The front end of a transfer cart is closed by this panel, which also carries a hinged hatch and must let two distance sensors look out. Taking y from the middle and z from the floor, the seams are at y = ±405, the deck's underside is at z = 542, the corner pieces beside the panel end at z = 70, and M8 screws sit at (±137, 496), (±390, 496) and (±390, 102). The hatch leaf is 266 × 270 mm, centred at z = 288, with 60 mm long hinges of 6 mm knuckle diameter at y = 134, z = 212 and 362; the sensors are 32 × 84 mm at (±205, 373), and two touch edges at (±272, 457) have M5 studs 56 mm to each side and a lead with an M8 plug 78 mm inward. It meets knocks in a dusty hall, and 60 are made a year.

Since the hatch's hinges are welded on, the panel must be weldable and thick enough not to burn through or ripple. Sheet S235, 3 mm thick, suits this. It is laser cut to 809 × 470 mm and painted after welding.

The hatch opening is 270 × 274 mm, which leaves a 2 mm gap all round the leaf. At the hinges, notches 62 mm high reach 3 mm further out and clear the knuckles.

Each sensor looks through a 36 × 88 mm slot, again with 2 mm around it, so that it can be centred. Between slot and hatch opening, 52 mm of sheet remains, and 49 mm at the upper hinge's notch, to carry the hinges and the latch's stop.

The touch edges' studs pass through 5.5 mm holes. Their leads get 17 mm holes, large enough for the moulded plug, so an edge can be changed without cutting its cable. The 9 mm screw holes allow for errors of 0.5 mm each way. A welded frame can stray further, so the tapped tabs behind the panel are held to its holes, or to a template, while they are welded on.

The part in build123d (millimetres):

```python
"""Front panel, seen from outside: x is the cart's y, y is the height z above the floor, and the outer face is at z = 3."""

from build123d import *

CUT = Mode.SUBTRACT
CLEAR = {3: 3.4, 4: 4.5, 5: 5.5, 6: 6.6, 8: 9, 10: 11, 12: 13.5, 16: 17.5, 20: 22}  # ISO 273 medium


def pair(x, y=0):
    return [(-x, y), (x, y)]


WIDTH = 1000
HEIGHT = 550
SIDE_Y = WIDTH / 2
DECK_T = 8
SKIN, SKIRT_LOW, SKIRT_TOP = 3, 70, 540
CORNER_LEG = 95
SEAM = 1
SEAM_Y = SIDE_Y - CORNER_LEG
SCREW_TOP, SCREW_LOW = 496, 102
PANEL_EDGE = 15
END_SCREWS = (-137, 137)
END_EDGE_Y = 272
END_EDGE_Z = 457
EDGE_STUD, EDGE_LEAD, EDGE_LEAD_HOLE = 56, 78, 17
SENSOR_Y, SENSOR_Z, SENSOR_SLOT = 205, 373, (36, 88)
HATCH_W, HATCH_H, HATCH_Z, HATCH_GAP = 270, 274, 288, 2
HINGE_ZS = (212, 362)
HINGE_L = 60
KNUCKLE_D = 6
HINGE_Y = (HATCH_W - HATCH_GAP) / 2
BEAM_H = 100
FRAME_TOP = HEIGHT - DECK_T
FRAME_MID = FRAME_TOP - BEAM_H / 2
AERIAL_HOLE = 8.2


def holes(d, at):
    """Round holes in the open sketch."""
    with Locations(*at):
        Circle(d / 2, mode=CUT)


PANEL_SCREWS = [(y, SCREW_TOP) for y in END_SCREWS] + pair(SEAM_Y - PANEL_EDGE, SCREW_TOP) + pair(SEAM_Y - PANEL_EDGE, SCREW_LOW)


def panel_blank(seam, screws, edge_at, edge_z):
    """A panel between two seams, with the holes for its screws and its two touch edges."""
    with BuildSketch() as blank:
        with Locations((0, (SKIRT_LOW + SKIRT_TOP) / 2)):
            RectangleRounded(2 * seam - SEAM, SKIRT_TOP - SKIRT_LOW, 2)
        holes(CLEAR[8], screws)
        holes(CLEAR[5], pair(edge_at - EDGE_STUD, edge_z) + pair(edge_at + EDGE_STUD, edge_z))
        holes(EDGE_LEAD_HOLE, pair(edge_at - EDGE_LEAD, edge_z))
    return blank.sketch


def knuckle_gaps(x, zs):
    with Locations(*[(x, z) for z in zs]):
        Rectangle(KNUCKLE_D + 2, HINGE_L + 2, mode=CUT)


e = 1

with BuildPart() as panel:
    with BuildSketch():
        add(panel_blank(SEAM_Y, PANEL_SCREWS, END_EDGE_Y, END_EDGE_Z))
        with Locations(*pair(SENSOR_Y, SENSOR_Z)):
            RectangleRounded(*SENSOR_SLOT, 2, mode=CUT)
        with Locations((0, HATCH_Z)):
            RectangleRounded(HATCH_W, HATCH_H, 3, mode=CUT)
        knuckle_gaps(HINGE_Y, HINGE_ZS)
        if e < 0:
            holes(AERIAL_HOLE, [(0, FRAME_MID)])
    extrude(amount=SKIN)

result = panel.part
```
